Design the top cover of a robot reducer; it turns with the robot's frame. Heights are from its joint with the case, angles from +x.

- Case: a 374.97 mm pilot, 15 high, with a 3 mm O-ring at 8 that seals in the cover's bore, and a 450 mm flange with four M5 threads on 427 mm, at 52.5 degrees and every 90 on.
- Frame: its face lies at 9, with 24 M10 screws on 427 mm. Two 10 mm dowels pass through to the case, at 22.5 and 202.5 degrees. Bores are 396 H7 from that face up, and 200 H7, ending at 104, where six M8 screws and two 4 mm pins, at 75 and 255 degrees, join on 180 mm. Both bores must seal.
- Wheel: 343.5 mm across, turning from 47 to 63.
- Motor pinion: 57.5 mm across, 197 mm from the axis at −30 degrees, reaching down to 44.
- Centre bearing: 165 outside, 18 wide, from 65 up, with up to 2 kN sideways.
- Tube: 118 mm, standing still; a shaft seal 150 outside and 12 wide runs on it.

The frame's space above is full of oil, which must reach the gears, the bearing and the seal. Yearly need: 3,000.

One ductile iron casting joins a flange, a skirt round the wheel, a deck and a boss for bearing and seal. As a sand casting, the hollow inside can stay as cast; only seats, joint faces, holes and the outside are cut.

The skirt is 370 mm outside. Inside it narrows from 355 to 352 mm, which leaves over 4 mm round the wheel. A 75 mm round cut in its side, from 32.5 up, lets the pinion in.

The deck is only 7 mm thick, because the frame's load passes mainly through the clamped flange, and the deck has little more than the centre bearing and seal to carry. Five windows in it let oil down to the gears.

Air would be trapped under the tube seal, so three 3 mm vents lead out through the boss, below its O-ring groove, and oil rises through the bearing. With the vents alone it would stop at 87, their top, and the seal's lip runs some 4 mm higher, in a hollow that opens only downward and would hold its air. So the seal is fitted packed full of grease that mixes with the oil, standing 2 mm proud of its underside at 88. The grease reaches down to 86 and leaves no room for air: the oil meets it there, and takes the place of any that washes out, up to the lip. The bearing's seat leaves 0.2 mm of end float.

Spigot and boss each have an O-ring groove and a 2 mm lead-in. Two M8 threads in the flange jack the cover off the case.

CAD program (FreeCAD, mm):

```python
"""Cover."""

import math
import FreeCAD as App
import Part
from FreeCAD import Vector

LEAD_IN = 1  # at the mouths of the bores for pilot, bearing and seal
EDGE = 0.5
SLIDE = 0.02  # play of the outer rings, which part from their seats when the reducer is opened
CAST_FILLET = 3
HUB_OD = 165
HUB_W = 18
HUB_SEAT_D = HUB_OD + SLIDE
TUBE_SEAL_W = 12
FLANGE_D = 450
PILOT_D = 375
BOLT_CIRCLE, BOLTS, BOLT_HOLE_D = 427, 24, 11  # M10 screws of the robot's frame
FRAME_DOWEL_ANGLES = (22.5, 202.5)
JACK_D, JACK_ANGLES = 8, (37.5, 217.5)  # M8 threads in the cover alone: screws in them bear on the case and lift the cover off
COVER_SCREW_ANGLES = [52.5 + 90 * k for k in range(4)]
COVER_SCREW_HEAD = 11.2
COVER_HOLE_D = 5.5
COVER_SCREW_SINK = 0.3  # the robot's frame lies on this face
COVER_FLANGE_T = 9
SPIGOT_D, SPIGOT_TOP, SPIGOT_LEAD_IN = 396, 27, 2
SPIGOT_GROOVE_D = 390
SPIGOT_GROOVE_Z = 17.5
SPIGOT_GROOVE_W = 5.4
SKIRT_D, DECK_TOP, DECK_T, DECK_EDGE, BLEND = 370, 75, 7, 10, 5
SKIRT_BORE, SKIRT_BORE_TOP, PILOT_DEPTH = 355, 352, 16
BOSS_D, BOSS_TOP, BOSS_LEAD_IN = 200, 104, 2
BOSS_GROOVE_D = 195
BOSS_GROOVE_Z = 91
BOSS_GROOVE_W = 4
BOSS_CIRCLE, BOSS_HOLES, BOSS_SCREW_D = 180, 6, 8
BOSS_THREAD, BOSS_DRILL, BOSS_PIN_DEPTH = 14, 18, 10
BOSS_PIN_D, BOSS_PIN_ANGLES = 4, (75, 255)
MARK_FROM, MARK_SPAN, MARK_W, MARK_DEPTH, MARK_DOT_D = 135, 31, 2, 1, 4
TUBE_SEAL_OD, TUBE_SEAL_SINK = 150, 4
TUBE_SEAL_FLOOR = BOSS_TOP - TUBE_SEAL_SINK - TUBE_SEAL_W
BOSS_FOOT, BOSS_FOOT_D, BOSS_RELIEF_D, BOSS_RELIEF_H, BOSS_WEB_D = 65, 190, 154, 2, 140
VENT_D, VENT_Z, VENT_ANGLES = 3, 85.5, (30, 90, 150)  # let the air out from under the tube seal, so that oil rises through the bearing to the grease packed in the seal
WINDOW_ANGLES = [30 + 60 * k for k in range(5)]
WINDOW_IN, WINDOW_OUT, WINDOW_W, WINDOW_CORNER_IN, WINDOW_CORNER_OUT = 122, 168, 77, 16, 5
OPENING_ANGLE, OPENING_R, OPENING_D, OPENING_FLOOR = -30, 188, 75, 32.5  # for the motor's pinion
PORT_R, PORT_D, PORT_ANGLES = 144, 42, (OPENING_ANGLE - 25, OPENING_ANGLE + 25)
SIGHT_R, SIGHT_D, SIGHT_ANGLE = 167, 17, -68
CENTRE_FLOAT = 0.2
TAP_DRILL = {5: 4.2, 6: 5, 8: 6.8, 10: 8.5, 12: 10.2, 16: 14}
DRILL_POINT = 140
AXIS = Vector(0, 0, 1)


def polar(r, angle):
    return r * math.cos(math.radians(angle)), r * math.sin(math.radians(angle))


def evenly(count):
    return [360 * k / count for k in range(count)]


BOLT_AT = [polar(BOLT_CIRCLE / 2, a) for a in evenly(BOLTS)]
FRAME_DOWEL_AT = [polar(BOLT_CIRCLE / 2, a) for a in FRAME_DOWEL_ANGLES]
JACK_AT = [polar(BOLT_CIRCLE / 2, a) for a in JACK_ANGLES]
COVER_SCREW_AT = [polar(BOLT_CIRCLE / 2, a) for a in COVER_SCREW_ANGLES]
BOSS_HOLE_AT = [polar(BOSS_CIRCLE / 2, a) for a in evenly(BOSS_HOLES)]
BOSS_PIN_AT = [polar(BOSS_CIRCLE / 2, a) for a in BOSS_PIN_ANGLES]


def half_section(*corners):
    """Half a section through the axis. A corner is (r, z), (r, z, "chamfer", size) or (r, z, "fillet", radius)."""
    points = [Vector(corner[0], 0, corner[1]) for corner in corners]
    outline = []  # the points that each corner is drawn through
    for k, corner in enumerate(corners):
        point = points[k]
        if len(corner) == 2:
            outline.append([point])
            continue
        treat, size = corner[2:]
        back = (points[k - 1] - point).normalize()
        ahead = (points[(k + 1) % len(points)] - point).normalize()
        if treat == "chamfer":
            outline.append([point + back * size, point + ahead * size])
        else:
            half = back.getAngle(ahead) / 2
            setback = size / math.tan(half)
            middle = point + (back + ahead).normalize() * (size / math.sin(half) - size)
            outline.append([point + back * setback, middle, point + ahead * setback])
    edges = []
    for k, spots in enumerate(outline):
        edges.append(Part.makeLine(outline[k - 1][-1], spots[0]))
        if len(spots) == 2:
            edges.append(Part.makeLine(*spots))
        elif len(spots) == 3:
            edges.append(Part.Arc(*spots).toShape())
    return Part.Face(Part.Wire(edges))


def ring_section(bore, outside, z0, z1):
    return half_section((bore / 2, z0), (outside / 2, z0), (outside / 2, z1), (bore / 2, z1))


def tapped_hole(d, thread, drill):
    """A blind hole that goes down from z = 0: countersink, full size to the thread's depth, core hole and drill point."""
    core = TAP_DRILL[d]
    tip = drill + core / 2 / math.tan(math.radians(DRILL_POINT / 2))
    return half_section((0, 0), (d / 2 + EDGE, 0), (d / 2, -EDGE), (d / 2, -thread),
                        (core / 2, -thread), (core / 2, -drill), (0, -tip)).revolve(Vector(), AXIS, 360)


def countersunk_hole(d, sink_d, depth):
    """A hole that goes down from z = 0, with a countersink of 90 degrees."""
    return half_section((0, 0), (sink_d / 2, 0), (d / 2, -(sink_d - d) / 2),
                        (d / 2, -depth), (0, -depth)).revolve(Vector(), AXIS, 360)


def window_cutter(z, height):
    """A window of the cover, about +x."""
    disc = Part.makeCylinder(WINDOW_OUT, height, Vector(0, 0, z)).rotated(Vector(), AXIS, 180)
    window = disc.common(Part.makeBox(WINDOW_OUT, WINDOW_W, height, Vector(WINDOW_IN, -WINDOW_W / 2, z)))
    upright = [e for e in window.Edges if e.BoundBox.ZLength > height / 2]
    window = window.makeFillet(WINDOW_CORNER_OUT, [e for e in upright if e.CenterOfMass.x > WINDOW_IN + 1])
    upright = [e for e in window.Edges if e.BoundBox.ZLength > height / 2]
    return window.makeFillet(WINDOW_CORNER_IN, [e for e in upright if e.CenterOfMass.x < WINDOW_IN + 1])


def at_height(z, places):
    return [Vector(x, y, z) for x, y in places]


deck_under, seat_top = DECK_TOP - DECK_T, BOSS_FOOT + HUB_W + CENTRE_FLOAT
cover = half_section(
    (PILOT_D / 2, 0, "chamfer", LEAD_IN), (FLANGE_D / 2, 0), (FLANGE_D / 2, COVER_FLANGE_T, "chamfer", EDGE),
    (SPIGOT_D / 2, COVER_FLANGE_T), (SPIGOT_D / 2, SPIGOT_TOP, "chamfer", SPIGOT_LEAD_IN),
    (SKIRT_D / 2, SPIGOT_TOP, "fillet", BLEND), (SKIRT_D / 2, DECK_TOP, "fillet", DECK_EDGE),
    (BOSS_D / 2, DECK_TOP, "fillet", BLEND), (BOSS_D / 2, BOSS_TOP, "chamfer", BOSS_LEAD_IN),
    (TUBE_SEAL_OD / 2, BOSS_TOP, "chamfer", LEAD_IN), (TUBE_SEAL_OD / 2, TUBE_SEAL_FLOOR), (BOSS_WEB_D / 2, TUBE_SEAL_FLOOR),
    (BOSS_WEB_D / 2, seat_top + BOSS_RELIEF_H), (BOSS_RELIEF_D / 2, seat_top + BOSS_RELIEF_H), (BOSS_RELIEF_D / 2, seat_top),
    (HUB_SEAT_D / 2, seat_top), (HUB_SEAT_D / 2, BOSS_FOOT, "chamfer", LEAD_IN), (BOSS_FOOT_D / 2, BOSS_FOOT),
    (BOSS_FOOT_D / 2 + deck_under - BOSS_FOOT, deck_under), (SKIRT_BORE_TOP / 2, deck_under, "fillet", CAST_FILLET),
    (SKIRT_BORE / 2, PILOT_DEPTH), (PILOT_D / 2, PILOT_DEPTH)).revolve(Vector(), AXIS, 360)
for bottom, outside, z, width in ((SPIGOT_GROOVE_D, SPIGOT_D, SPIGOT_GROOVE_Z, SPIGOT_GROOVE_W),
                                  (BOSS_GROOVE_D, BOSS_D, BOSS_GROOVE_Z, BOSS_GROOVE_W)):  # O-ring grooves
    cover = cover.cut(ring_section(bottom, outside + 1, z - width / 2, z + width / 2).revolve(Vector(), AXIS, 360))

# windows and round holes
cut_depth = DECK_T + CAST_FILLET
window = window_cutter(DECK_TOP - cut_depth, cut_depth)
cover = cover.cut([window.rotated(Vector(), AXIS, a) for a in WINDOW_ANGLES])
ports = at_height(DECK_TOP - cut_depth, [polar(PORT_R, a) for a in PORT_ANGLES])
cover = cover.cut([Part.makeCylinder(PORT_D / 2, cut_depth, p) for p in ports])
rims = [e for e in cover.Edges
        if abs(e.CenterOfMass.z - DECK_TOP) < 0.01 and math.hypot(e.CenterOfMass.x, e.CenterOfMass.y) > BOSS_D / 2]
cover = cover.makeChamfer(EDGE, rims)
sight = countersunk_hole(SIGHT_D, SIGHT_D + 2 * EDGE, cut_depth)
cover = cover.cut(sight.translated(Vector(*polar(SIGHT_R, SIGHT_ANGLE), DECK_TOP)))
cover = cover.cut(Part.makeCylinder(OPENING_D / 2, DECK_TOP, Vector(*polar(OPENING_R, OPENING_ANGLE), OPENING_FLOOR)))

boss_hole = tapped_hole(BOSS_SCREW_D, BOSS_THREAD, BOSS_DRILL)
cover = cover.cut([boss_hole.translated(p) for p in at_height(BOSS_TOP, BOSS_HOLE_AT)])
cover = cover.cut([Part.makeCylinder(BOSS_PIN_D / 2, BOSS_PIN_DEPTH, p)
                   for p in at_height(BOSS_TOP - BOSS_PIN_DEPTH, BOSS_PIN_AT)])
cover = cover.cut([Part.makeCylinder(VENT_D / 2, (BOSS_D - BOSS_WEB_D) / 2 + 2,
                                     Vector(*polar(BOSS_WEB_D / 2 - 1, a), VENT_Z), Vector(*polar(1, a), 0))
                   for a in VENT_ANGLES])

# arc groove, with a dot at its start
mark_to = MARK_FROM + MARK_SPAN
mark_in, mark_out = [at_height(BOSS_TOP, [polar(r, a) for a in (MARK_FROM, MARK_FROM + MARK_SPAN / 2, mark_to)])
                     for r in ((BOSS_CIRCLE - MARK_W) / 2, (BOSS_CIRCLE + MARK_W) / 2)]
mark_end = Vector(*polar(BOSS_CIRCLE / 2, mark_to), BOSS_TOP) + Vector(*polar(MARK_W / 2, mark_to + 90), 0)
groove = Part.Face(Part.Wire([
    Part.Arc(*mark_out).toShape(),
    Part.Arc(mark_out[-1], mark_end, mark_in[-1]).toShape(),
    Part.Arc(*reversed(mark_in)).toShape(),
    Part.makeLine(mark_in[0], mark_out[0]),  # within the dot
])).extrude(Vector(0, 0, -MARK_DEPTH))
dot = Part.makeCylinder(MARK_DOT_D / 2, MARK_DEPTH, Vector(*polar(BOSS_CIRCLE / 2, MARK_FROM), BOSS_TOP - MARK_DEPTH))
cover = cover.cut(groove.fuse(dot).removeSplitter())

for places, d, sink_d in ((BOLT_AT + FRAME_DOWEL_AT, BOLT_HOLE_D, BOLT_HOLE_D + 2 * EDGE),
                          (JACK_AT, JACK_D, JACK_D + 2 * EDGE),
                          (COVER_SCREW_AT, COVER_HOLE_D, COVER_SCREW_HEAD + 2 * COVER_SCREW_SINK)):
    hole = countersunk_hole(d, sink_d, COVER_FLANGE_T + 1)
    cover = cover.cut([hole.translated(p) for p in at_height(COVER_FLANGE_T, places)])

result = cover
Part.show(result)
```
